Nine brass M4 × 12 hexagon-head studs (heads 7 mm across flats, 2.8 mm high) need an insulating base in a motor's terminal box, so that a fitter can set 230 or 460 V and tighten nuts from above. From the box's centre they stand at x = −16.5, 1 and 18.5 mm and y = −17.5, 0 and 17.5 mm; each y is one phase, 9 mm wide links join studs along x and, for 230 V, across the phases at x = −16.5, and washers, links, wire lugs and nuts stack 8.1 mm high. The box's flat floor has M4 fixing points at (7, −32) and (−8, 32), 8 mm screw heads at (±23.5, ±32), a 9 mm earthing washer at (−4, −32) and walls at 36.5 mm; 10,000 bases are needed a year.

The studs must be insulated from each other and kept from turning. PBT-GF30 V0 does not feed a flame, and one moulding forms sockets, barriers and feet.

- **Sockets:** hexagons 7.3 mm across flats, open below, hold the heads while the nuts are tightened. They are 4 mm deep, so the heads stay 1.2 mm off the floor. The plate above them is 2.5 mm thick.
- **Barriers:** four walls, 1.5 mm thick and 8 mm high, flank the phases and rise about level with the nuts. They also stop a wire's lug from turning with its nut.
- **Gap for 230 V:** the barriers begin at x = −11.3 mm. A link across the phases reaches −16.5 + 4.5 = −12 mm, so it clears them by 0.7 mm.
- **Outline:** 49 × 54.6 mm, which leaves 0.7 mm to the screw heads in the floor. Two feet, 2 mm thick, reach out to the fixing points.

The underside is cored, which keeps the outer walls at 2 to 2.5 mm.

The part in CadQuery (millimetres):

```python
"""Terminal board."""

import math

import cadquery as cq

BOSS_Y = 32
BOARD_SCREWS = [(7, -BOSS_Y), (-8, BOSS_Y)]
BOARD_X, BOARD_L, BOARD_W, BOARD_H, BOARD_T, TERMINAL_PITCH = 1, 49, 54.6, 6.5, 2.5, 17.5
BARRIER_X = -11.3
BARRIER_L = 34
BARRIER_H = 8
BARRIER_T = 1.5
TERMINALS = [(BOARD_X + i * TERMINAL_PITCH, j * TERMINAL_PITCH) for i in (-1, 0, 1) for j in (-1, 0, 1)]
M4_CLEAR = 4.5


def board_outside():
    """Each phase lies between two barriers, which stop short of the studs that are bridged for 230 V."""
    outline = cq.Sketch().rect(BOARD_L, BOARD_W).vertices().fillet(2)
    board = cq.Workplane("XY", origin=(BOARD_X, 0, 0)).placeSketch(outline).extrude(BOARD_H, taper=2)
    lugs = (
        cq.Workplane("XY")
        .pushPoints([(x, y / 2) for x, y in BOARD_SCREWS])
        .slot2D(BOSS_Y + 8.6, 8.6, 90)
        .extrude(2, taper=2)
    )
    barriers = (
        cq.Workplane("XY", origin=(BARRIER_X + BARRIER_L / 2, 0, BOARD_H))
        .rarray(1, TERMINAL_PITCH, 1, 4)
        .rect(BARRIER_L, BARRIER_T)
        .extrude(BARRIER_H, taper=1)
    )
    return board.union(lugs).union(barriers)


def board_inside():
    """Cored from below, with a hexagon socket for the head of each stud."""
    depth = BOARD_H - BOARD_T
    outline = cq.Sketch().rect(BOARD_L - 5, BOARD_W - 4).vertices().fillet(1)
    room = cq.Workplane("XY", origin=(BOARD_X, 0, 0)).placeSketch(outline).extrude(depth, taper=2)
    posts = (
        cq.Workplane("XY")
        .pushPoints(TERMINALS)
        .eachpoint(cq.Solid.makeCone(5.7, 5.9, depth), combine=True)
    )
    sockets = (
        cq.Workplane("XY")
        .pushPoints(TERMINALS)
        .polygon(6, 2 * 3.65 / math.cos(math.pi / 6))
        .extrude(depth, taper=1)
    )
    studs = cq.Workplane("XY").pushPoints(TERMINALS).circle(4.2 / 2).extrude(BOARD_H)
    screws = cq.Workplane("XY").pushPoints(BOARD_SCREWS).circle(M4_CLEAR / 2).extrude(2)
    return room.cut(posts).union(sockets).union(studs).union(screws)


result = board_outside().cut(board_inside())
```
